We need a deck over the controller of a small quadcopter. It also shields the camera from below and carries a sprung cradle. Zero is midway between the motors at the frame's underside, nose to -x, mm; the frame's top is at 3.

- Canopy legs with 2.8 spigots stand on it at (-26.8, ±10.5) and (21.6, ±10.5), height 8.6. M1.6 screws pass up through. The frame has 3.3 seats below.
- M2 screws at (-20.6, 0), (15.4, 0), (-2.6, ±18) clamp it onto spacers ending at 6.9; their tips reach 10.8. The spacers stand in 4.4 grommets in the controller, a board 36 square with cut corners, turned 45°, top at 6.1.
- Dampers at (-20.8, ±12.8) and (15.6, ±12.8) have 2.2 necks for a 1 mm sheet, underside 6.5.
- The cradle, 12 to 13.2 high, may sway about 0.6. Its edges: x = -20, y = ±5.4 in front; x = 13.4, y = ±9.6 behind. Landings load it with 2 N.
- The camera, 13.4 wide, tilts about x = -30.3, height 14.8, and swings down to 7.4. The frame's front edge is at x = -29.4.
- Wires arrive from motors at (±37, ±47), in 4 x 1.3 sleeves on arms at 50° to the x axis, and from the tail 2.2 battery leads at y = ±5 and 0.6 capacitor leads at y = ±2.9, all already soldered.

Yearly: 10,000.

Because the wires are soldered first, the deck has to drop over them. Every wire way is therefore open below: four sloping covers with 0.9 mm walls over the motor wires, and a bridge at the back of the fence over the battery leads. This also suits a mould that opens up and down without slides. The fence, 3 mm high and 4.3 mm at the bridge, closes round the mould's core, and with straight faces it would grip the core and scrape as it leaves. Its faces therefore lean in by 1° toward the top, which is 0.05 mm, and 0.08 mm at the bridge: the outside leaves the upper half of the mould, the inside the lower, and the wall stays 1.1 mm thick.

PA6-GF30 holds thread-forming screws. The four bosses run from 6.9 to 11 mm, so each M2 screw gets 3.9 mm of thread. The corner posts are 4 mm thick and carry the canopy's clamping straight down to the frame; tapered spigots and seats locate all three parts.

The damper seats are 1 mm thick to suit the necks, with skirts along their outer edges for stiffness. Four slim posts rise to 13.2 mm beside the cradle's edges and stop it after 0.6 to 0.7 mm, before the dampers are strained. A tub with 1.1 mm walls reaches forward under the camera.

CAD program (build123d, mm):

```python
"""Deck."""

import math
from build123d import *

DRAFT = 1  # degrees, on moulded walls; the damper seats and skirts have none
SIDES = (-1, 1)  # left, right
MOTOR_X, MOTOR_Y = 37, 47
ARM_ANGLE, ARM_W = 50, 7
CORNERS = {"front left": (-1, -1), "rear left": (1, -1), "rear right": (1, 1), "front right": (-1, 1)}
PLATE_T = 3
M2_PILOT = 1.7
M16_CLEAR = 1.8
STACK_X, STACK_PITCH = -2.6, 25.5
STACK_R = STACK_PITCH / math.sqrt(2)
SIDE_BOSSES = [(STACK_X, s * STACK_R) for s in SIDES]
END_BOSSES = [(STACK_X + s * STACK_R, 0) for s in SIDES]
WALL = 1.1
DECK_Z, DECK_T, FENCE_TOP = 6.5, 1, 9.5
BOSS_D, BOSS_FOOT_D, BOSS_FOOT, BOSS_WAIST, BOSS_TOP = 4, 3.7, 6.9, 9.2, 11
FENCE = [(-21.9, 7, 2), (-11.5, 19.3, 2.5), (2, 19.3, 2), (4, 17.4, 1), (7.4, 17.4, 2), (16.7, 7, 2)]
POST_X, POST_Y, POST_D, POST_TOP = (-26.8, 21.6), 10.5, 4, 8.6
POSTS = [(x, s * POST_Y) for x in POST_X for s in SIDES]
POST_SPIGOT_D, LEG_SPIGOT_D, SPIGOT_L, SPIGOT_PLAY = 3.2, 2.8, 0.5, 0.1  # tapered; they locate the deck on the plate, and the canopy on the deck
DAMPER_X, DAMPER_Y = 18.2, 12.8  # from the stack's centre
DAMPERS = [(STACK_X + a * DAMPER_X, b * DAMPER_Y) for a in SIDES for b in SIDES]
SEATS = [[(-26.8, 9), (-26.8, 12.2), (-24.9, 12.2, 0.8), (-23.6, 15.6, 2.4), (-14.2, 15.6), (-21.3, 7.1), (-23.4, 9)],
         [(21.6, 9), (21.6, 12.2), (19.6, 12.2, 0.8), (18.4, 16.6, 2.4), (7.6, 16.6), (16.1, 7.1), (18.2, 9)]]
SKIRTS = [[(-25.6, 12.2), (-24.9, 12.2, 0.6), (-23.6, 15.6, 2.4), (-18.4, 15.6)], [(20.4, 12.2), (19.6, 12.2, 0.6), (18.4, 16.6, 2.4), (15, 16.6)]]
SKIRT_Z = 5
COVER = [(25.5, 5.4), (35.5, 7.4), (38, 8.7), (44, 8.9)]  # from the motor's axis, top
COVER_W, COVER_R, COVER_WALL, COVER_ARCH = 6.6, 1.2, 0.9, (31, 37.3)
NOSE_X, CHIN_W, CHIN_R = -41.3, 20.2, 4
CHIN_FLOOR = [(-42, 5.3), (-31.4, 1.7), (-29.6, 1.7)]  # x, z
CHIN_NOTCH_W, CHIN_NOTCH_Z = 13.4, 7.2
TAIL_WALL = [(22.4, 9.8), (24.4, 8), (33.8, 8)]
TAIL_WALL_TOP = 7.3
LEAD_ARCH, LEAD_BRIDGE_TOP = [(2.1, 6), (2.3, 8.6, 0.5), (6.2, 8.6, 1), (6.4, 6)], 10.8  # y, z; the fence bridges the battery's and the capacitor's leads
SWAY_STOPS = [(-21.3, 3.7, 1.2, 2.2), (15.2, 8.2, 2.4, 1.6)]
CRADLE_Z = 12
CRADLE_T = 1.2
CRADLE_TOP = CRADLE_Z + CRADLE_T
DAMPER_NECK_D = 2.2
GROMMET_D = 4.4


def outline(points):
    """A face through (x, y) or (x, y, corner radius)."""
    if sum(a[0] * b[1] - a[1] * b[0] for a, b in zip(points, [*points[1:], points[0]])) < 0:
        points = points[::-1]
    corners, edges, ends = [Vector(*p[:2]) for p in points], [], []
    for k, p in enumerate(points):
        here = corners[k]
        if len(p) < 3 or not p[2]:
            ends.append((here, here, None))
            continue
        a, b = (corners[k - 1] - here).normalized(), (corners[(k + 1) % len(points)] - here).normalized()
        half = math.acos(a.dot(b)) / 2
        ends.append((here + a * (p[2] / math.tan(half)), here + b * (p[2] / math.tan(half)), here + (a + b).normalized() * (p[2] / math.sin(half) - p[2])))
    for (start, end, middle), following in zip(ends, ends[1:] + ends[:1]):
        if middle is not None:
            edges.append(Edge.make_three_point_arc(start, middle, end))
        edges.append(Edge.make_line(end, following[0]))
    return Face(Wire(edges))


def both_sides(half):
    """A plan outline from its right half."""
    return [*half, *[(p[0], -p[1], *p[2:]) for p in reversed(half) if p[1]]]


def both_flanks(half):
    """A cross-section (y, z) from its right half."""
    return [*half, *[(-p[0], *p[1:]) for p in reversed(half)]]


def inset(points, by, closed=True):
    """The same line moved to its left; corner radii follow."""
    out = []
    for k, p in enumerate(points):
        ways = [(Vector(*points[j % len(points)][:2]) - Vector(*points[j - 1][:2])).normalized() for j in (k, k + 1) if closed or 0 < j < len(points)]
        a, b = (Vector(-w.Y, w.X) for w in (ways[0], ways[-1]))
        moved = Vector(*p[:2]) + (a + b) * (by / (1 + a.dot(b)))
        radius = [max(p[2] - math.copysign(1, a.cross(b).Z) * by, 0.2)] if len(p) > 2 and p[2] else []
        out.append((moved.X, moved.Y, *radius))
    return out


def strip(line, thickness):
    """The outline of a wall on the left of a line."""
    return [*line, *reversed(inset(line, thickness, closed=False))]


def side_view(points, y=0):
    return Plane.XZ.offset(-y) * outline(points)


def section(points, x):
    return Plane.YZ.offset(x) * outline(points)


def plan(points, z):
    return Pos(0, 0, z) * outline(points)


def lean(height, angle=DRAFT):
    return height * math.tan(math.radians(angle))


def turned(profile):
    """A solid of (radius, z) revolved about the z axis."""
    return Solid.revolve(side_view(profile), 360, Axis.Z)


def spigot(d, z, play=0):
    """A tapered spigot that hangs from height z, or with `play` its seat."""
    r = (d + play) / 2
    return turned([(0, z - SPIGOT_L), (r - lean(SPIGOT_L, 10), z - SPIGOT_L), (r, z), (r, z + 0.2), (0, z + 0.2)])


def arm_place(corner):
    """On the motor's axis at the plate's underside, +x along the arm toward the body."""
    a, b = corner
    return Location((a * MOTOR_X, b * MOTOR_Y, 0), (0, 0, math.degrees(math.atan2(-b * math.sin(math.radians(ARM_ANGLE)), -a * math.cos(math.radians(ARM_ANGLE))))))


ARMS = [arm_place(corner) for corner in CORNERS.values()]


def fence_line(by=0):
    return inset(both_sides(FENCE)[::-1], by)


def cover_body(by=0):
    """A wire cover along its arm, or with `by` the room under it."""
    rows = [(COVER[0][0] - by, COVER[0][1] - by), *[(x, top - by) for x, top in COVER[1:-1]], (COVER[-1][0] + 2 * by, COVER[-1][1] - by)]
    flank = lambda z: COVER_W / 2 - by - lean(z - PLATE_T)
    return Solid.make_loft([section(both_flanks([(flank(1 - by), 1 - by), (flank(top), top, max(COVER_R - by, 0.4))]), x).outer_wire() for x, top in rows], ruled=True)


def cover_arch(rise=0):
    """What is cut away under a wire cover."""
    start, end = COVER_ARCH
    edge = [(20, 0), (20, PLATE_T + rise), (start, PLATE_T + rise), (end, DECK_Z + 0.3 + rise), (46, DECK_Z + 0.3 + rise), (46, 0)]
    return Solid.extrude(side_view(edge, -ARM_W), (0, 2 * ARM_W, 0))


def lead_arches(by=0):
    """The ways of the battery's and the capacitor's leads under the back of the fence."""
    return [Solid.extrude(section([(side * y, *rest) for y, *rest in inset(LEAD_ARCH, by, closed=False)], FENCE[-1][0] - 2 * WALL), (3 * WALL, 0, 0)) for side in SIDES]


def chin_body(by=0):
    """The tub under the camera, or with `by` its room."""
    end = POST_X[0] + by
    with BuildPart() as chin:
        extrude(plan(both_sides([(NOSE_X + by, CHIN_W / 2 - by, CHIN_R - by), (end, CHIN_W / 2 - by)]), POST_TOP + by), -POST_TOP, taper=DRAFT)
        floor = [(x, z + by * 1.1) for x, z in CHIN_FLOOR]
        heel = [(floor[-1][0], PLATE_T), (end + 1, PLATE_T)] if not by else [(floor[-1][0], floor[-1][1] - 2 * by), (end + 1, floor[-1][1] - 2 * by)]
        extrude(side_view([(floor[0][0], -1), *floor, *heel, (end + 1, -1)]), CHIN_W, both=True, mode=Mode.SUBTRACT)
    return chin.part


with BuildPart() as deck:
    # Wire covers, sloping down onto the arms
    for arm in ARMS:
        add(arm * cover_body().cut(cover_arch()))
    extrude(outline(fence_line(WALL / 2)), BOSS_TOP, mode=Mode.SUBTRACT)
    # Fence round the controller, with a boss over each grommet; both its faces lean in toward the top
    bridge = [(LEAD_ARCH[-1][0] + 0.5, DECK_Z), (LEAD_ARCH[-1][0] + 0.4, FENCE_TOP), (LEAD_ARCH[-1][0] - 0.6, LEAD_BRIDGE_TOP, 1)]
    rise = BOSS_TOP - DECK_Z
    with BuildPart():
        extrude(plan(fence_line(), DECK_Z), rise, taper=DRAFT)
        extrude(plan(fence_line(WALL), DECK_Z), rise, taper=DRAFT, mode=Mode.SUBTRACT)
        with BuildPart(mode=Mode.SUBTRACT):  # only the bridge is left above the fence's top
            extrude(plan(fence_line(-WALL), FENCE_TOP), rise)
            extrude(section(both_flanks(bridge), FENCE[-1][0] + 2 * WALL), 4 * WALL, dir=(-1, 0, 0), mode=Mode.SUBTRACT)
    with Locations(*SIDE_BOSSES, *END_BOSSES):
        add(turned([(0, BOSS_FOOT), (BOSS_FOOT_D / 2, BOSS_FOOT), (BOSS_D / 2, BOSS_WAIST), (BOSS_D / 2 - 0.1, BOSS_TOP, 0.3), (0, BOSS_TOP)]))
    # Posts that stop the cradle before it meets the canopy or strains its dampers
    for side in SIDES:
        for x, y, length, width in SWAY_STOPS:
            with BuildSketch(Plane.XY.offset(CRADLE_TOP)):
                with Locations((x, side * y)):
                    RectangleRounded(length, width, 0.3)
            extrude(amount=DECK_Z - CRADLE_TOP, taper=-DRAFT / 2)
    # Damper seats with their skirts, and the tail walls
    for side in SIDES:
        for seat, skirt, turn in zip(SEATS, SKIRTS, (-1, 1)):
            extrude(plan([(x, side * y, *r) for x, y, *r in seat], DECK_Z), DECK_T)
            extrude(plan([(x, side * y, *r) for x, y, *r in strip(skirt, turn * COVER_WALL)], SKIRT_Z), DECK_Z - SKIRT_Z)
        extrude(plan([(x, side * y) for x, y in strip(TAIL_WALL, -WALL)], TAIL_WALL_TOP), PLATE_T - TAIL_WALL_TOP, taper=DRAFT / 2)
    # Chin
    with BuildPart():
        add(chin_body())
        add(chin_body(WALL), mode=Mode.SUBTRACT)
        with Locations((NOSE_X, 0, CHIN_NOTCH_Z)):
            Box(2 * CHIN_R, CHIN_NOTCH_W, POST_TOP, align=(Align.CENTER, Align.CENTER, Align.MIN), mode=Mode.SUBTRACT)
    # Posts that the canopy stands on
    waist = DECK_Z + DECK_T / 2
    with Locations(*POSTS):
        add(turned([(0, PLATE_T), (POST_D / 2 - lean(waist - PLATE_T), PLATE_T), (POST_D / 2, waist), (POST_D / 2 - lean(POST_TOP - waist), POST_TOP), (0, POST_TOP)]))
        add(spigot(POST_SPIGOT_D, PLATE_T))
        add(spigot(LEG_SPIGOT_D, POST_TOP, SPIGOT_PLAY), mode=Mode.SUBTRACT)
    # Every lead has a way that is open below, so the deck goes on over the finished wiring and lifts off it
    add([*(arm * cover_body(COVER_WALL) for arm in ARMS), *lead_arches()], mode=Mode.SUBTRACT)
    with Locations(*[(x, y, BOSS_FOOT) for x, y in SIDE_BOSSES + END_BOSSES]):  # room for the grommets
        Cylinder(GROMMET_D / 2 + 0.15, 1, align=(Align.CENTER, Align.CENTER, Align.MAX), mode=Mode.SUBTRACT)
    with BuildSketch():
        for places, d in ((POSTS, M16_CLEAR), (SIDE_BOSSES + END_BOSSES, M2_PILOT), (DAMPERS, DAMPER_NECK_D)):
            with Locations(*places):
                Circle(d / 2)
    extrude(amount=BOSS_TOP, mode=Mode.SUBTRACT)

result = deck.part
```
